Customers who want a plain shaft on their rotary actuator get this bolt-on part; others leave it off. It goes on a 24 mm output flange with an 11 mm pilot bore, 8 mm deep, and five M3 threads 6 mm deep, evenly spaced on a 17 mm circle. The M3 screws have heads 5.5 mm wide and 3 mm high, over spring washers 5.9 mm wide and 0.7 mm thick.

The customer's side is a 10 mm h7 shaft with a flat for a set screw, and at least 15 mm of it must be free for a hub. The tip may stand up to 35 mm above the flange face. It passes 1.7 N m and takes 150 N sideways and 50 N downwards at the tip. It works in dry indoor air. Make 1,500 a year.

C45 bar, turned, puts the pilot, flange and shaft on one axis. A 10.98 mm pilot, 3 mm long, centres it in the output, and a 5 mm flange takes the five screws.

The screw heads and washers stand 3.7 mm above that flange, right beside the shaft. A wide hub stops on them, so the shaft is 20.5 mm long to leave 16.8 mm free.

At the shaft's root, 150 N × 20.5 mm gives 32 × 3,075/(π × 10³) = 31 MPa, light work for this steel. A 0.5 mm fillet there eases the corner; it can't be larger, as it ends only 0.05 mm from the washers.

The flat is milled 1 mm deep and 8 mm long, and starts 2 mm below the tip. Because it is closed at the end, a set screw that works slightly loose still catches before the hub can slide off.

The model, in FreeCAD:

```python
"""Shaft adapter."""

import FreeCAD as App
import Part
from FreeCAD import Vector

LEAD_IN = 0.5
FILLET = 0.5
SLIP = 0.02
CLEAR = {2.5: 2.9, 3: 3.4}
FLANGE_D = 24
FLANGE_M = 3
FLANGE_SCREWS = 5
FLANGE_PCD = 17
PILOT_D = 11
PILOT_H = 3
ADAPTER_T, STUB_D, STUB_L, STUB_H7 = 5, 10, 20.5, 0.01
STUB_FLAT, STUB_FLAT_L, STUB_FLAT_FROM_TIP = 1, 8, 2


def half_section(*corners):
    """The section of a turned piece, from (diameter, z) corners."""
    points = [Vector(d / 2, 0, z) for d, z in corners]
    return Part.Face(Part.makePolygon(points + points[:1]))


def rims(part, *places):
    """The round edges about z at these (diameter, z)."""
    return [e for e in part.Edges if isinstance(e.Curve, Part.Circle) for d, z in places
            if abs(e.Curve.Radius - d / 2) < 1e-4 and (e.Curve.Center - Vector(0, 0, z)).Length < 1e-4]


pilot, stub, tip = PILOT_D - SLIP, STUB_D - STUB_H7, ADAPTER_T + STUB_L
section = half_section((0, -PILOT_H), (pilot, -PILOT_H), (pilot, 0), (FLANGE_D, 0), (FLANGE_D, ADAPTER_T), (stub, ADAPTER_T),
                       (stub, tip), (0, tip))
adapter = section.revolve(Vector(0, 0, 0), Vector(0, 0, 1), 360)
adapter = adapter.makeChamfer(LEAD_IN, rims(adapter, (pilot, -PILOT_H), (FLANGE_D, 0), (FLANGE_D, ADAPTER_T), (stub, tip)))
adapter = adapter.makeFillet(FILLET, rims(adapter, (stub, ADAPTER_T)))

flat = Part.makeBox(STUB_D, STUB_D, STUB_FLAT_L,
                    Vector(STUB_D / 2 - STUB_FLAT, -STUB_D / 2, tip - STUB_FLAT_FROM_TIP - STUB_FLAT_L))
hole = Part.makeCylinder(CLEAR[FLANGE_M] / 2, ADAPTER_T + 2, Vector(FLANGE_PCD / 2, 0, -1))
holes = [hole.rotated(Vector(0, 0, 0), Vector(0, 0, 1), i * 360 / FLANGE_SCREWS) for i in range(FLANGE_SCREWS)]

result = adapter.cut([flat] + holes)
Part.show(result)
```
